- The plate by which a carton gripper hangs from a robot's tool flange.
- Datum: the flange's centre; x along the jaws' travel.
- Flange, above: ISO 9409-1-125-6-M10, with an 80 mm centring recess and a 10 mm dowel at (62.5, 0).
- Centring ring: 80 mm, glued into the plate and standing 6 mm into the flange's recess. Below, it carries the rocker that links the jaws.
- On top: a cable mast, with M6 screws at (0, -102) and (0, -124), and the wrist's home flag, with an M6 stud at (35, 92).
- Side plates: inner faces at y = ±136, with M6 screws at x = ±100, ±190 and ±290, 6 mm below the flange's face.
- Below: two link pins at (196, 53) and (-196, -53), with 16 mm heads, must be put in and tightened from above, through the plate.
- Two M12 sensors look down on the pins' travel. One is fixed at (-168, -53); the other is set between x = 182 and 249 at y = 53.
- Sheet lips, held by M5 screws at (±295, ±100), close the frame from x = ±332 outward.
- Load: 133 kg, gripper included.
- Light, since the arm carries it. 12 a year.

Mass at the wrist costs lifting force, so I use 12 mm aluminium 6061-T6: 650 x 272 mm and under 6 kg. The laser cuts the outline; the holes and the 80 mm centre bore are then machined.

The strength is ample. Half the weight, 650 N, enters at each side plate, about 74 mm outside the flange's screws. That is 48 N m, and on a strip only 200 mm wide it makes 10 MPa.

At 12 mm the edge is thick enough for M6 threads 15 deep, six a side. The side plates screw straight on and no angle brackets are needed.

The plate ends at x = ±325, just short of where the lips bend down, and four M5 threads hold them. Two 18 mm holes let the link pins and their key through. A 12.5 mm slot lets one sensor be moved to suit the carton, and a round hole fixes the other. The slot runs through one of the 18 mm holes, so that sensor's nuts need 24 mm washers, and it is slid aside to reach the pin.

The part in CadQuery (millimetres):

```python
"""Gripper top. z = 0 is its lower face; the flange seats on z = 12."""

import cadquery as cq

SWITCH_D = 12
SWITCH_HOLE = 12.5
FLANGE_PCD = 125
FLANGE_PILOT = 80
HOME_AT = (-92, 35)
GRIP_IN = 136
DECK_PLATE_T, DECK_PLATE_END, GRIP_TOP_SCREWS = 12, 325, (-290, -190, -100, 100, 190, 290)
END_IN = 385
LIP_SCREWS = [(295, y) for y in (-100, 100)]
RAM_L = 124
RAM_NOSE = 8
RAM_STROKE = 75
JAW_BACK = 186
CARRIER_T = 20
JAW_PIN_Y = 53
JAW_PIN_WAY = 18
JAW_PIN_IN = END_IN - RAM_L - RAM_NOSE - CARRIER_T / 2  # a carrier's pin with its cylinder right in
JAW_OPEN = JAW_PIN_IN - CARRIER_T / 2 - JAW_BACK
JAW_PINS = [(side * (JAW_PIN_IN - JAW_OPEN), side * JAW_PIN_Y) for side in (1, -1)]
JAW_STOP = 8
JAW_SLOT = (182, JAW_PIN_IN + SWITCH_D / 2)  # the switch that sees the jaws open is set along it
JAW_SWITCHES_AT = [(JAW_PINS[0][0] + JAW_STOP + SWITCH_D / 2, JAW_PIN_Y), (RAM_STROKE - JAW_PIN_IN, -JAW_PIN_Y)]  # over the pins: jaws open, and shut on nothing
MAST_SCREWS = (-102, -124)
FLAG_AT = (HOME_AT[1], -HOME_AT[0])
THREAD = {3: 0.5, 4: 0.7, 5: 0.8, 6: 1, 8: 1.25, 10: 1.5, 12: 1.75, 16: 2, 20: 2.5}
CORE = {3: 2.5, 4: 3.3, 5: 4.2, 6: 5, 8: 6.8, 10: 8.5, 12: 10.2, 16: 14, 20: 17.5}
CLEAR = {3: 3.4, 4: 4.5, 5: 5.5, 6: 6.6, 8: 9, 10: 11, 12: 13.5, 16: 17.5, 20: 22}
LEAD_IN = 0.5

FLANGE_DOWEL = (FLANGE_PCD / 2, 0)


def blind_thread(work, d, depth):
    return work.cboreHole(CORE[d], d, depth, depth + 3 * THREAD[d])


def seat(work, d):
    """A bored seat with its lead-in."""
    return work.cskHole(d, d + 2 * LEAD_IN, 90)


plate = (
    cq.Workplane("XY")
    .box(2 * DECK_PLATE_END, 2 * GRIP_IN, DECK_PLATE_T, centered=(True, True, False))
    .faces(">Z")
    .workplane(origin=(0, 0, DECK_PLATE_T))
    .polarArray(FLANGE_PCD / 2, 30, 360, 6)
    .hole(CLEAR[10])
    .pushPoints([FLANGE_DOWEL])
    .hole(10)
)
plate = seat(plate.pushPoints([(0, 0)]), FLANGE_PILOT)
plate = (
    plate.pushPoints([(side * x, y) for side in (-1, 1) for x, y in LIP_SCREWS])
    .hole(5)
    .pushPoints([(0, y) for y in MAST_SCREWS] + [FLAG_AT])
    .hole(6)
    .pushPoints(JAW_PINS)
    .hole(JAW_PIN_WAY)
    .pushPoints(JAW_SWITCHES_AT[1:])
    .hole(SWITCH_HOLE)
    .pushPoints([(sum(JAW_SLOT) / 2, JAW_PIN_Y)])
    .slot2D(JAW_SLOT[1] - JAW_SLOT[0] + SWITCH_HOLE, SWITCH_HOLE)
    .cutThruAll()
)
for side in ("<Y", ">Y"):
    edge = plate.faces(side).workplane(origin=(0, 0, DECK_PLATE_T / 2))
    plate = blind_thread(edge.pushPoints([(x, 0) for x in GRIP_TOP_SCREWS]), 6, 15)

result = plate
```
